Please design the piece that holds one drive motor under a small balancing robot. Two of them meet at the robot's mid-plane, y = 0, and one shape must serve both sides, turned round. We need 40 a year.

The deck above has a flat underside at z = 0, with 3.4 mm holes at x = ±25, y = 20. The motor's axis is at z = −18, its face at y = 35, shaft outward. The motor is NEMA 14: up to 35.3 mm square, 34 long, pilot 22 × 2 mm, shaft 5 × 22 mm, M3 holes on a 26 mm square that may be only 3 mm deep. Its socket points up through the deck.

The tyre's inner face runs at y = 41. Below the axis, stay within 30 mm of it, since the robot leans. The motor weighs 172 g, gives 0.1 N m, loses about 3 W and may reach 60 °C. The wheel puts 2.8 N on the shaft, 15 mm outside the motor's face.

Heat and a shallow screw hole settle most of this piece. It is printed in ASA, which stays stiff at 60 °C.

The motor slides in from the mid-plane, shaft first, so the piece is a trough open at the seam and the top. Inside it is 36 mm wide, with 2 mm side walls and floor. Its rounded lower corners swing 27.2 mm from the axis.

The end wall is 4 mm thick and ends at y = 39, 2 mm short of the tyre. Flat seats 1.5 mm deep leave 2.5 mm under the screw heads, so an M3 × 5 screw enters the motor 2.5 mm and cannot bottom. Printing on this wall lets the screws press the layers together.

Four slots, 5 × 24 mm, let air in below. Ears 4 mm thick take the deck's screws. An 8 mm tongue on one side of the floor and a notch on the other line up two like pieces.

The model, in FreeCAD:

```python
"""Motor housing half. The left half, an open trough for one motor; the right one is the same piece turned round. Origin on the seam, in the middle of the rim."""

import FreeCAD as App
import Part
from FreeCAD import Vector


def corners(x, y):
    """Front left, front right, rear left, rear right."""
    return [(x, y), (x, -y), (-x, y), (-x, -y)]


M3_CLEAR, M3_LOOSE = 3.4, 3.7
FLANGE_D = 6.9
MOTOR_HOLES = corners(13, 13)
PILOT_D = 22
TYRE_D = 63
AXLE_Z = TYRE_D / 2
HOUSING_X, HOUSING_Y, HOUSING_R = 40, 78, 2.5
HOUSING_WALL, HOUSING_END, MOTOR_SCREW_SEAT = 2, 4, 1.5
FIT, LEAD_IN = 0.3, 0.4  # play of a bought part in a print, and the chamfer that guides it in
LOWER_Z = AXLE_Z + HOUSING_X / 2 - HOUSING_WALL  # the same room on all four sides of a motor
HOUSING_H = LOWER_Z - AXLE_Z + HOUSING_X / 2
MOTOR_Y = HOUSING_Y / 2 - HOUSING_END
EAR_X, EAR_W, EAR_T, EAR_R = 60, 25, 4, 9
TONGUE_X, TONGUE_W, TONGUE_L = 9, 8, 3
FLOOR_VENTS, FLOOR_VENT_PITCH, FLOOR_VENT_W, FLOOR_VENT_L, FLOOR_VENT_Y = 4, 8, 5, 24, 19
BOLTS = corners(25, 20)


def from_seam(x, y, z):
    """Box centred in x that runs back from the seam and down from the rim."""
    return Part.makeBox(x, y, z, Vector(-x / 2, 0, -z))


def slot(x, y, z, length, width, height):
    """Upright slot cutter, long in y, centred on x and y."""
    r, s = width / 2, (length - width) / 2
    a, b = Vector(x + r, y - s, z), Vector(x + r, y + s, z)
    c, d = Vector(x - r, y + s, z), Vector(x - r, y - s, z)
    wire = Part.Wire([
        Part.LineSegment(a, b).toShape(),
        Part.Arc(b, Vector(x, y + s + r, z), c).toShape(),
        Part.LineSegment(c, d).toShape(),
        Part.Arc(d, Vector(x, y - s - r, z), a).toShape(),
    ])
    return Part.Face(wire).extrude(Vector(0, 0, height))


# The housing parts in the middle, since the motors fill it and must slide in along their shafts
axle, end = AXLE_Z - LOWER_Z, HOUSING_Y / 2
housing = from_seam(HOUSING_X, end, HOUSING_H)
housing = housing.makeFillet(
    HOUSING_R, [e for e in housing.Edges if e.CenterOfMass.y > 1 and e.CenterOfMass.z < -1])

ears = Part.makeBox(EAR_X, EAR_W, EAR_T, Vector(-EAR_X / 2, end - EAR_W, -EAR_T))
ears = ears.makeFillet(
    EAR_R, [e for e in ears.Edges
            if abs(e.Length - EAR_T) < 0.001 and e.CenterOfMass.y > end - 0.01])
ears = ears.makeFillet(
    EAR_R / 2, [e for e in ears.Edges
                if abs(e.Length - EAR_T) < 0.001 and e.CenterOfMass.y < end - EAR_W + 0.01])
ears = ears.cut([Part.makeCylinder(M3_LOOSE / 2, EAR_T + 2, Vector(x, y, -EAR_T - 1)) for x, y in BOLTS[::2]])
housing = housing.fuse(ears).removeSplitter()
housing = housing.cut(from_seam(HOUSING_X - 2 * HOUSING_WALL, MOTOR_Y, HOUSING_H - HOUSING_WALL))

# A tongue in each floor lies in the other's notch and lines the halves up
left, right = TONGUE_X - TONGUE_W / 2, TONGUE_X + TONGUE_W / 2
tongue = Part.Face(Part.makePolygon([Vector(x, y, -HOUSING_H) for x, y in [
    (left, 0),
    (left, -TONGUE_L + 2 * LEAD_IN),
    (left + 2 * LEAD_IN, -TONGUE_L),
    (right - 2 * LEAD_IN, -TONGUE_L),
    (right, -TONGUE_L + 2 * LEAD_IN),
    (right, 0),
    (left, 0),
]])).extrude(Vector(0, 0, HOUSING_WALL))
housing = housing.fuse(tongue).removeSplitter()

notch = Part.makeBox(
    TONGUE_W + FIT, 2 * (TONGUE_L + FIT), HOUSING_WALL,
    Vector(-TONGUE_X - (TONGUE_W + FIT) / 2, -TONGUE_L - FIT, -HOUSING_H))
# cooling slots under the motor
vents = [
    slot((i - (FLOOR_VENTS - 1) / 2) * FLOOR_VENT_PITCH, FLOOR_VENT_Y, -HOUSING_H,
         FLOOR_VENT_L, FLOOR_VENT_W, HOUSING_WALL)
    for i in range(FLOOR_VENTS)
]
housing = housing.cut([notch] + vents)

# NEMA 14 seat: the motor slides in from the seam. Its screws' flanges bear flat, with 9 MPa at 0.15 N m
back = Vector(0, 1, 0)
pilot_r = (PILOT_D + FIT) / 2
seat = Vector(0, MOTOR_Y, axle)
housing = housing.cut(Part.makeCylinder(pilot_r, HOUSING_END + 1, seat, back))
housing = housing.cut(Part.makeCone(pilot_r + LEAD_IN, pilot_r, LEAD_IN, seat, back))
for x, z in MOTOR_HOLES:
    housing = housing.cut(Part.makeCylinder(
        M3_CLEAR / 2, HOUSING_END + 2, Vector(x, MOTOR_Y - 1, axle + z), back))
    housing = housing.cut(Part.makeCylinder(
        FLANGE_D / 2 + FIT, MOTOR_SCREW_SEAT + 1, Vector(x, end - MOTOR_SCREW_SEAT, axle + z), back))

result = housing.removeSplitter()
Part.show(result)
```
